- The shaft swings three copper rods through 90° into jaws, to earth the cables below blown fuses.
- Datum: middle of the front bearing plate, measured to the rear. A second plate stands at 615. Both are 4.76 thick and are bored to suit the shaft.
- The rods have M12 threaded ends and stand square to the shaft at 115, 325 and 535.
- A lever 6.35 thick sits at the front end, from -121.5 to -115.15. It must take a fixed angle to the rods. A link passes 0.5 in front of it, so nothing may stand proud there.
- An earthing braid with an M8 ring is bolted to the rear end, behind the second plate.
- End play: 0.5 at most.
- If a rod jams, hand and spring can twist the shaft with 200 N m. An earth fault sends 1 kA through it for 3 s.
- Damp indoor air; 200 a year.

Twist decides the diameter, and the rods' cross holes are the weak places. I take bright S235 bar of 25.4. With an M12 hole through it, 200 N m gives 200,000 / (π x 25.4³ / 16 - 12 x 25.4² / 6) = 104 MPa of shear. A 20 mm bar would see 260 and yield.

Steel is good enough as a conductor here. Some 214 mm² is left beside a hole, so 1 kA means under 5 A/mm².

The bar is sawn to 748.5. One set-up then gives the flat, the three M12 threads and two pin holes, so the lever's angle and the rods agree. The flat lies 9 from the axis, square to the rods, and is only as long as the lever is thick. The lever is welded on there, and the shaft is zinc-plated afterwards.

Two 4 mm pins straddle the front plate and leave 0.4 of end play. The rear end has an M8 thread 18 deep for the braid.

The model, in FreeCAD:

```python
"""Earthing shaft. It lies along y, with the rear at +y; the brief's datum, the middle of the front bearing plate, is at y = 135."""

import FreeCAD as App
import Part
from FreeCAD import Vector

FRONT = Vector(0, -1, 0)
UP = Vector(0, 0, 1)

THICK = 4.76
PLATE = 6.35
PITCHES = {3: 0.5, 4: 0.7, 5: 0.8, 6: 1, 8: 1.25, 10: 1.5, 12: 1.75}
TAP_DRILLS = {3: 2.5, 4: 3.3, 5: 4.2, 6: 5, 8: 6.8, 10: 8.5, 12: 10.2}
TIGHT = 0.02  # holes for pressed pins and bushes are reamed so much under size
POLE_PITCH, MIDDLE_POLE = 210, 460
POLES = [MIDDLE_POLE + k * POLE_PITCH for k in (-1, 0, 1)]
CARRIER_YS = (135, 750)
EARTHER_D = 25.4
EARTHER_Y = 13.5
EARTHER_END, EARTHER_FLAT, EARTHER_STOP, EARTH_ROD_THREAD = CARRIER_YS[1] + 12, 9, 4, 12
EARTHER_PIN_YS = [CARRIER_YS[0] + s * (THICK / 2 + 2.2) for s in (-1, 1)]
BRAID_THREAD = (8, 18)


def block(x0, x1, y0, y1, z0, z1):
    return Part.makeBox(x1 - x0, y1 - y0, z1 - z0, Vector(x0, y0, z0))


def holes(places, diameter, reach=8):
    """Holes along z at each place, so far to both sides of it."""
    return [Part.makeCylinder(diameter / 2, 2 * reach, p - UP * reach, UP) for p in places]


def tapped(at, direction, size, depth):
    """A blind thread in the middle of that face, drilled two pitches deeper."""
    thread = Part.makeCylinder(size / 2, depth, at, direction)
    drill = Part.makeCylinder(TAP_DRILLS[size] / 2, depth + 2 * PITCHES[size], at, direction)
    return [thread, drill]


shaft = Part.makeCylinder(EARTHER_D / 2, EARTHER_END - EARTHER_Y, Vector(0, EARTHER_Y, 0), Vector(0, 1, 0))
cuts = [block(-EARTHER_D, EARTHER_D, EARTHER_Y, EARTHER_Y + PLATE, EARTHER_FLAT, EARTHER_D)]
cuts += holes([Vector(0, y, 0) for y in POLES], EARTH_ROD_THREAD, EARTHER_D)
cuts += holes([Vector(0, y, 0) for y in EARTHER_PIN_YS], EARTHER_STOP - TIGHT, EARTHER_D)
cuts += tapped(Vector(0, EARTHER_END, 0), FRONT, *BRAID_THREAD)
for tool in cuts:
    shaft = shaft.cut(tool)

result = shaft.removeSplitter()
Part.show(result)
```
